- Job: holds a plastic side panel at its distance from the steel frame of a robot.
- Datum: the outer face of a frame post.
- At the post: an M10 stud on the axis, standing out 18 mm.
- At the panel: its inner face is at 266 mm. An M10 screw comes through it and enters 18 mm.
- On the way it passes through a 25 mm hole in a 3 mm inner wall that leans 6° from upright, without touching.
- Load: three of them share a 300 N push by hand, so 100 N across the outer end of each.
- The panel comes off often for service. The pillar stays on its stud.
- Wet, with foam; 240 a year.

A round bar with a thread in each end and two flats for a spanner will do. The 25 mm hole in the wall allows 22 mm bar with 1.5 mm of air at the sides and, as the wall leans, 1.3 mm above and below, and 22 mm gives the foot a broad face to stand on the post. A push of 100 N at 266 mm makes 27 Nm there. At the end of the thread 24 Nm is left, or about 24 MPa, little for 6061-T6.

Aluminium is light and doesn't rust where the panel's screw scratches it.

The bar is sawn to 266 mm, which sets the panel's place directly. Both ends are drilled and tapped M10, 24 mm deep, for the 18 mm that stud and screw reach in. Two flats are then milled at one end. That end points outward, where a spanner reaches it with the panel off, and the foot keeps its whole round face.

A pillar that is round all along gives a spanner no hold. It can't be tightened hard on its stud, and may come off with the panel's screw when that is undone. So this one has its flats, 19 mm across and 15 mm long. With them it is set on its stud with thread locker and 20 Nm, and the panel's screw gets no more than 10 Nm.

The model, in FreeCAD:

```python
"""Flank pillar."""

import math
import FreeCAD as App
import Part
from FreeCAD import Vector

PITCH = {3: 0.5, 4: 0.7, 5: 0.8, 6: 1, 8: 1.25, 10: 1.5, 12: 1.75, 16: 2, 20: 2.5}
SKIN = 4
POST_Y = 460
POST = 40
PILLAR_D = 22
FLATS, FLATS_L = 19, 15  # for a spanner: width across, and length from the outer end
BODY_Y = 750


def tan(a):
    return math.tan(math.radians(a))


def tapped(point, inward, d, depth):
    """Blind tapped hole: the thread at its major diameter, and the core hole three pitches deeper."""
    core, deep = d - PITCH[d], depth + 3 * PITCH[d]
    thread = Part.makeCylinder(d / 2, depth, point, inward)
    drill = Part.makeCylinder(core / 2, deep, point, inward)
    tip = Part.makeCone(core / 2, 0, core / 2 / tan(70), point + inward * deep, inward)
    return thread.fuse([drill, tip]).removeSplitter()


length = BODY_Y - SKIN - POST_Y - POST / 2
pillar = Part.makeCylinder(PILLAR_D / 2, length)
for y in (-FLATS / 2 - PILLAR_D, FLATS / 2):
    pillar = pillar.cut(Part.makeBox(PILLAR_D, PILLAR_D, FLATS_L, Vector(-PILLAR_D / 2, y, length - FLATS_L)))
for point, inward in ((Vector(0, 0, length), Vector(0, 0, -1)), (Vector(0, 0, 0), Vector(0, 0, 1))):
    pillar = pillar.cut(tapped(point, inward, 10, 24))

result = pillar.removeSplitter()
Part.show(result)
```
